Please design the rear half of the skin round a hotel robot's base; 1,000 a year. Luggage trolleys will knock it. Datum: floor centre, x right, y rearward.

- Front half: meets it at y 0, 418 wide, with a tapered rebate 5.3 deep inside each side, x 206 to 207.6, z 40 to 236, backed by five ribs inside x 206.
- Outline: sides swell gently; rear face at y 220, corner radius 65.
- Base plate: underside z 38, M4 threads at x ±40 and ±85, y 208.
- M4 standoffs: (±186, 12), top z 240.1; (±120, 199), top z 238.1.
- Tower: starts at z 244.5 along the sides, beyond x ±192, and at z 243 behind y 155, with a rim 9 wide.
- Castors: at (±136, 160), sweeping 52 mm radius at z 35, and no more than 47 from z 48 up.
- Drive wheels: 140 mm diameter, axles at y 0, z 70, outer faces at x ±194.5.
- Rear face: battery hatch 174 x 95 at z 97.5; contacts 60 x 15 at x ±50, z 164.4; dock sensor at z 193, its eyes at x ±17; floor beams through x ±100, z 179. The electronics need air.
- Left side, z 222: 19 mm switch at y 58, 12 mm socket at y 108.

Trolley knocks call for a tough skin, and 1,000 a year with this many openings pays for a mould: PC-ABS, 3 mm thick.

The mould opens rearward. The sides leave the seam at the 0.6 degree draft angle before they curve, so the swell needs no slides. All openings in the rear face lie along the pull. The switch and socket holes lie across it, so they are drilled in a jig with the screw holes. The sprue stands where the dock sensor's 20 mm hole is drilled later, and leaves no mark.

A flange 32 wide round the top reaches all four standoffs. Below, a flange of 8 stiffens the edge and widens behind y 201 to take the four plate screws; round cuts of 54.5 radius let the castors swing. Hatch and contacts get 1 mm of gap all round. Two upright ribs at x ±128 stiffen the rear face. A tapered lip, 5 long, enters the front half's rebate and keeps the seam flush. Ten slots of 60 x 4 let air in.

The model, in FreeCAD:

```python
"""Base rear shell."""

import math
import FreeCAD as App
import Part
from FreeCAD import Vector


def tan(degrees):
    return math.tan(math.radians(degrees))


SIDES = (-1, 1)
UP = Vector(0, 0, 1)
FRONT = Vector(0, -1, 0)
RIGHT = Vector(1, 0, 0)
FAR = 260  # clear of the outline
GA11 = 3.04
PLATE = 4.76
BAR_W = 25.4
CLEAR = {3: 3.4, 4: 4.5, 5: 5.5, 6: 6.6}  # ISO 273 medium
HALF_W = 199
HALF_D = 220
CORNER_R = 65
CORNER_X, CORNER_Y = HALF_W - CORNER_R, HALF_D - CORNER_R
BASE_CROWN = 10
WALL = 3
DRAFT = 0.6
EDGE_R = 4
SEAM = 1
RIB = 1.8
SKIRT_Z, SLOT_Z = 35, 218
TOP_FLANGE, SKIRT_FLANGE, SKIRT_TAB_Y = 32, 8, 201
SKIRT_SCREWS = [(x, 208) for x in (-85, -40, 40, 85)]
SIDE_FITTING_Z, SWITCH_Y, SOCKET_Y, SWITCH_HOLE, SOCKET_HOLE = 222, 58, 108, 19.5, 12.2
LAP, LAP_PLAY, LAP_TAPER, LAP_Z = 5, 0.1, 3, (40, 236)  # the rear shell's lip lies between the front shell's rebate and its ribs
VENT_PITCH = 9
PLATE_Z = SKIRT_Z + WALL
PLATE_TOP = PLATE_Z + PLATE
PILLAR_L = 134.3
UPPER_Z = PLATE_TOP + PILLAR_L
UPPER_TOP = UPPER_Z + GA11
SHELL_STAY = 60
SEAM_STAY_AT, REAR_STAY_AT = (186, 12), (120, 199)  # each shell is screwed down beside the seam, and the rear one also near its back corners
BASE_TOP = UPPER_TOP + SHELL_STAY + WALL + (SEAM_STAY_AT[1] + 3) * tan(DRAFT)
CASTER_X = 136
CASTER_Y = 160
CASTER_HOLE_R = 54.5
HATCH = (174, 95)
HATCH_Z = 97.5
REAR_CLIFF, CLIFF_DIP = (88, 186, 20), 30
CLIFF_RISE = 16
CLIFF_WINDOW = (20, 14)
DOCK = (48, 34, 26)
DOCK_HOLE = 20
DOCK_EYE_X = 17
DOCK_Z = UPPER_TOP + DOCK[2] / 2
PAD = (60, 15)
PAD_X = 50
PAD_Z = UPPER_Z - BAR_W / 2


def polar(radius, angle):
    return Vector(radius * math.cos(angle), radius * math.sin(angle), 0)


def plan(inset, crown):
    """The outline from above: a rounded rectangle whose sides swell by crown."""
    r = CORNER_R - inset
    lean = 2 * math.atan(crown / CORNER_Y)
    corner = Vector(CORNER_X, CORNER_Y, 0)
    bend, middle, end = [corner + polar(r, a) for a in (lean, (lean + math.pi / 2) / 2, math.pi / 2)]
    edges = []
    for s in SIDES:
        b0, m0, e0 = [Vector(s * p.x, -s * p.y, 0) for p in (bend, middle, end)]
        b1, m1, e1 = [Vector(s * p.x, s * p.y, 0) for p in (bend, middle, end)]
        edges += [
            Part.LineSegment(Vector(-e0.x, e0.y, 0), e0).toShape(),
            Part.Arc(e0, m0, b0).toShape(),
            Part.Arc(b0, Vector(s * (CORNER_X + r + crown), 0, 0), b1).toShape(),
            Part.Arc(b1, m1, e1).toShape(),
        ]
    return Part.Face(Part.Wire(edges))


def crown_radius(crown):
    return (crown**2 + CORNER_Y**2) / (2 * crown) + CORNER_R


def flank(y, crown):
    """Half width of a crowned side at y, and the sine of its lean there."""
    radius = crown_radius(crown)
    return HALF_W + crown - radius + math.sqrt(radius**2 - y**2), y / radius


def prism(face, start, end):
    """A face in XY drawn along z."""
    return face.translated(Vector(0, 0, start)).extrude(Vector(0, 0, end - start))


def pin(start, way, d, length):
    return Part.makeCylinder(d / 2, length, start, way)


def rib(x, y, z0, z1, high):
    """An upright drafted rib whose root lies at y. It stands out to the front."""
    tip = RIB / 2 - high * tan(DRAFT)
    points = [(x - RIB / 2, y), (x - tip, y - high), (x + tip, y - high), (x + RIB / 2, y)]
    outline = Part.makePolygon([Vector(u, v, z0) for u, v in points + points[:1]])
    return Part.Face(outline).extrude(Vector(0, 0, z1 - z0))


def cliff_foot(side):
    """Where a floor sensor's bracket stands on the chassis plate. It looks along its own y."""
    x, y, splay = REAR_CLIFF
    return App.Placement(Vector(side * x, y, UPPER_TOP), App.Rotation(UP, -side * splay))


CLIFF_SEAT = App.Placement(Vector(0, 0, 0), App.Rotation(RIGHT, -90 - CLIFF_DIP)) * App.Placement(Vector(0, -CLIFF_RISE, 0), App.Rotation())


def cliff_beam(side, y):
    """Where a floor sensor's beam passes y."""
    seat = cliff_foot(side) * CLIFF_SEAT
    way = seat.Rotation.multVec(UP)
    return seat.Base + way * ((y - seat.Base.y) / way.y)


def half_plan(inset):
    """The rear half of the base from above. Its sides leave the seam straight, at the draft angle."""
    radius, lean, draft = crown_radius(BASE_CROWN) - inset, 2 * math.atan(BASE_CROWN / CORNER_Y), math.radians(DRAFT)
    r = CORNER_R - inset
    centre = Vector(HALF_W + BASE_CROWN - inset - radius, 0, 0)
    corner = Vector(CORNER_X, CORNER_Y, 0)
    start = centre + polar(radius, draft)
    foot = start - polar(20, draft + math.pi / 2)
    bend = corner + polar(r, lean)
    end = corner + polar(r, math.pi / 2)
    edges = [
        Part.LineSegment(foot, start).toShape(),
        Part.Arc(start, centre + polar(radius, (draft + lean) / 2), bend).toShape(),
        Part.Arc(bend, corner + polar(r, (lean + math.pi / 2) / 2), end).toShape(),
    ]
    edges += [e.mirror(Vector(0, 0, 0), RIGHT) for e in edges]
    edges += [Part.LineSegment(p, Vector(-p.x, p.y, 0)).toShape() for p in (foot, end)]
    return Part.Face(Part.Wire(Part.sortEdges(edges)[0]))


def base_body(inset):
    """The rear half of the base, solid. With an inset: the room inside it."""
    rise = FAR * tan(DRAFT)
    low, high = SKIRT_Z + inset - (HALF_D - EDGE_R) * tan(DRAFT), BASE_TOP - inset
    seam = -1 if inset else SEAM / 4
    points = [(seam, low), (FAR, low + rise), (FAR, high - rise), (seam, high), (seam, low)]
    profile = Part.Face(Part.makePolygon([Vector(-FAR, y, z) for y, z in points]))
    body = prism(half_plan(inset), 0, FAR).common(profile.extrude(Vector(2 * FAR, 0, 0)))
    # the top and bottom edges, but not those on the seam
    rims = [e for e in body.Edges if e.BoundBox.ZLength < 100 and e.CenterOfMass.y > 5]
    return body.makeFillet(EDGE_R - inset, rims)


def base_openings():
    """What is left open inside the top flange and inside the skirt's flange."""
    under = prism(plan(SKIRT_FLANGE, BASE_CROWN), 20, 60).common(
        Part.makeBox(2 * FAR, 2 * SKIRT_TAB_Y, FAR, Vector(-FAR, -SKIRT_TAB_Y, 0))
    )
    above = prism(plan(TOP_FLANGE, BASE_CROWN), SLOT_Z - 5, FAR)
    return [under, above, *[pin(Vector(s * CASTER_X, CASTER_Y, 20), UP, 2 * CASTER_HOLE_R, 20) for s in SIDES]]  # the castors swing through the flange


SEAM_X = HALF_W + BASE_CROWN - WALL  # inside the base's sides


def lap():
    """The tapered lip down both side seams, from just outside the wall's inner face to its middle."""
    root, tip, ends = SEAM / 4, -LAP, []
    for y in (root, tip):
        thin = (root - y) * tan(LAP_TAPER)
        x0, x1, z0, z1 = SEAM_X + LAP_PLAY + thin, SEAM_X + WALL / 2 - thin, LAP_Z[0] + thin, LAP_Z[1] - thin
        ends.append(Part.makePolygon([Vector(x, y, z) for x, z in ((x0, z0), (x1, z0), (x1, z1), (x0, z1), (x0, z0))]))
    lip = Part.makeLoft(ends, True, True)
    return [lip, lip.mirror(Vector(0, 0, 0), RIGHT)]


def shell_screws():
    """Where the heads bear: under the skirt, and on the top flange."""
    under = [(x, y, SKIRT_Z - (HALF_D - EDGE_R - y + 3) * tan(DRAFT)) for x, y in SKIRT_SCREWS]
    above = [(s * x, y, BASE_TOP - (y - 3) * tan(DRAFT)) for x, y in (SEAM_STAY_AT, REAR_STAY_AT) for s in SIDES]
    return under, above


def shell_holes():
    return [pin(Vector(x, y, z - 5), UP, CLEAR[4], 10) for row in shell_screws() for x, y, z in row]


def side_fitting(y):
    """The seat of a fitting in the left side of the base, and the way out of it."""
    x, lean = flank(y, BASE_CROWN)
    return Vector(-x, y, SIDE_FITTING_Z), Vector(-math.sqrt(1 - lean**2), lean, 0)


def window(x, z, width, height, radius):
    """A rounded rectangle through the back wall."""
    box = Part.makeBox(width, WALL, height, Vector(x - width / 2, HALF_D - WALL, z - height / 2))
    return box.makeFillet(radius, [e for e in box.Edges if e.BoundBox.YLength > WALL / 2])


def vent(x, z, length, height):
    """A slot with round ends through the back wall."""
    y, r = HALF_D - WALL, height / 2
    u = length / 2 - r
    a, b = Vector(x - u, y, z - r), Vector(x + u, y, z - r)
    c, d = Vector(x + u, y, z + r), Vector(x - u, y, z + r)
    outline = Part.Wire([
        Part.LineSegment(a, b).toShape(),
        Part.Arc(b, Vector(x + u + r, y, z), c).toShape(),
        Part.LineSegment(c, d).toShape(),
        Part.Arc(d, Vector(x - u - r, y, z), a).toShape(),
    ])
    return Part.Face(outline).extrude(Vector(0, WALL, 0))


def base_rear_skin():
    eyes = [cliff_beam(s, HALF_D - WALL / 2) for s in SIDES]
    # battery hatch, charging pads, sensors and air inlets
    cuts = [window(0, HATCH_Z, HATCH[0] + 2 * SEAM, HATCH[1] + 2 * SEAM, 5 + SEAM)]
    cuts += [window(s * PAD_X, PAD_Z, PAD[0] + 2 * SEAM, PAD[1] + 2 * SEAM, 3) for s in SIDES]
    cuts += [window(p.x, p.z, *CLIFF_WINDOW, 4) for p in eyes]
    cuts += [pin(Vector(s * DOCK_EYE_X, HALF_D, DOCK_Z), FRONT, 6, WALL) for s in SIDES]
    cuts += [vent(x, 210 + i * VENT_PITCH, 60, 4) for x in (-58, 58) for i in range(-2, 3)]
    return base_body(0).cut(cuts)


drilled = True

room = base_body(WALL).cut([rib(x, HALF_D - 2, 48, BASE_TOP, 9) for x in (-128, 128)])

shell = base_rear_skin().cut(room)
shell = shell.cut(base_openings())
shell = shell.fuse(lap()).removeSplitter()
if drilled:
    holes = shell_holes()
    holes.append(pin(Vector(0, HALF_D, DOCK_Z), FRONT, DOCK_HOLE, WALL))
    for y, d in ((SWITCH_Y, SWITCH_HOLE), (SOCKET_Y, SOCKET_HOLE)):
        seat, way = side_fitting(y)
        holes.append(pin(seat - way * (2 * WALL), way, d, 4 * WALL))
    shell = shell.cut(holes)

result = shell.removeSplitter()
Part.show(result)
```
